A slotted air cylinder is closed by an inner sealing band and an outer cover strip. This part holds both at one end of the barrel. Datum: barrel end face, slot centre plane, and distance out from the bore axis, in mm.

- The slot is 10 wide.
- The inner band has two ribs, each 1 thick, 7.6 apart inside, from 35.5 to 39 out.
- The outer strip has like ribs, from 51.5 inward to 48.5, and a 3.4 hole 6 beyond the end face.
- Both bands end 12 beyond the face.
- Plates with 4.5 holes, 6 beyond the face and 42 out, pinch the inner band's ribs from both sides. Their edges bear on the barrel's end face.
- The cap's pocket over it is 14 deep and 34 wide.
- Pull along the slot: allow 50 N.
- Number needed: 800 a year.

The bands are soft and would slip under a plain screw, so the part backs up their ribs. It is a small block of 6061-T6, milled from both sides.

The body is 9.2 mm wide and slides freely into the 10 mm slot. It reaches 10 mm into the barrel for alignment and 12 mm out, to the ends of the bands, which leaves 2 mm in the cap's pocket. Above and below the body, tongues 7.6 mm wide fill the space between each band's ribs. The side plates can then squeeze the inner band's ribs against something solid. They stop on the body, which leaves 0.8 mm for each 1 mm rib, so the ribs are pinched by 0.2 mm.

The body is free in the slot, so the plates hold it against the pull: they bear on the barrel's end face, and the cross screw passes the 50 N to them. On a 4 mm screw in 9.2 mm of aluminium that is 50 / (4 × 9.2) = 1.4 MPa, which is very little.

A 4.5 mm cross hole takes the screw for both plates. An M3 thread from above holds the outer strip. It is only 4.8 mm deep, so that its drill point stops about 0.9 mm short of the cross hole.

CAD program (build123d, mm):

```python
"""Band anchor. Stands in the slot's end, with x = 0 on the barrel's end face; its tongues lie between the ribs of both bands."""

import math
from build123d import *

PITCH = {2: 0.4, 3: 0.5, 4: 0.7, 5: 0.8, 6: 1, 8: 1.25, 10: 1.5}  # ISO 261 coarse
CLEAR = {2: 2.4, 3: 3.4, 4: 4.5, 6: 6.6, 8: 9}  # ISO 273 medium
SLOT_FACE = 51.5  # the barrel's outer face at the slot, from the bore's axis
BAND_OVER = 12  # past each end of the barrel
BAND_BACK = 35.5
RIB_TOP = 39
RIB_IN = 7.6
STRIP_RIB = 3
ANCHOR_W, ANCHOR_IN, ANCHOR_SCREW_X, ANCHOR_SCREW_R, ANCHOR_THREAD = 9.2, 10, 6, 42, 4.8
ANCHOR_BODY = (RIB_TOP + 0.2, SLOT_FACE - STRIP_RIB - 0.2)
TO_FRONT = (90, 0, 0)


def outline(*points):
    """A polygon through the points, face up."""
    turn = sum(a[0] * b[1] - b[0] * a[1] for a, b in zip(points, points[1:] + points[:1]))
    with BuildSketch() as sketch:
        Polygon(*(points if turn > 0 else points[::-1]), align=None)
    return sketch.sketch


def both_sides(*points):
    """The points of a section's right half, and their mirror images."""
    return [*points, *((-u, v) for u, v in reversed(points))]


def turned(*points):
    """A solid of revolution about z from (radius, z) points."""
    with BuildPart() as solid:
        with BuildSketch(Plane.XZ):
            add(outline(*points))
        revolve(axis=Axis.Z)
    return solid.part


def tap_drill(d):
    return math.ceil(round((d - PITCH[d]) * 10, 3)) / 10


def drill_depth(depth, pitch):
    return depth + 1.6 * pitch


def tapped(d, depth, pitch=None, core=None):
    """A blind thread toward -z with its tapping hole."""
    pitch, core = pitch or PITCH[d], core or tap_drill(d)
    floor = drill_depth(depth, pitch)
    return turned((0, 0), (d / 2, 0), (d / 2, -depth), (core / 2, -depth), (core / 2, -floor), (0, -floor - core / 2 / math.tan(math.radians(59))))


def anchor_section():
    low, high = ANCHOR_BODY
    return outline(*both_sides((RIB_IN / 2, BAND_BACK), (RIB_IN / 2, low), (ANCHOR_W / 2, low), (ANCHOR_W / 2, high), (RIB_IN / 2, high), (RIB_IN / 2, SLOT_FACE)))


with BuildPart() as anchor:
    with BuildSketch(Plane.YZ.offset(-ANCHOR_IN)):
        add(anchor_section())
    extrude(amount=ANCHOR_IN + BAND_OVER)
    with Locations(Location((ANCHOR_SCREW_X, 0, ANCHOR_SCREW_R), TO_FRONT)):
        Hole(CLEAR[4] / 2)
    with Locations((ANCHOR_SCREW_X, 0, SLOT_FACE)):
        add(tapped(3, ANCHOR_THREAD), mode=Mode.SUBTRACT)

result = anchor.part
```
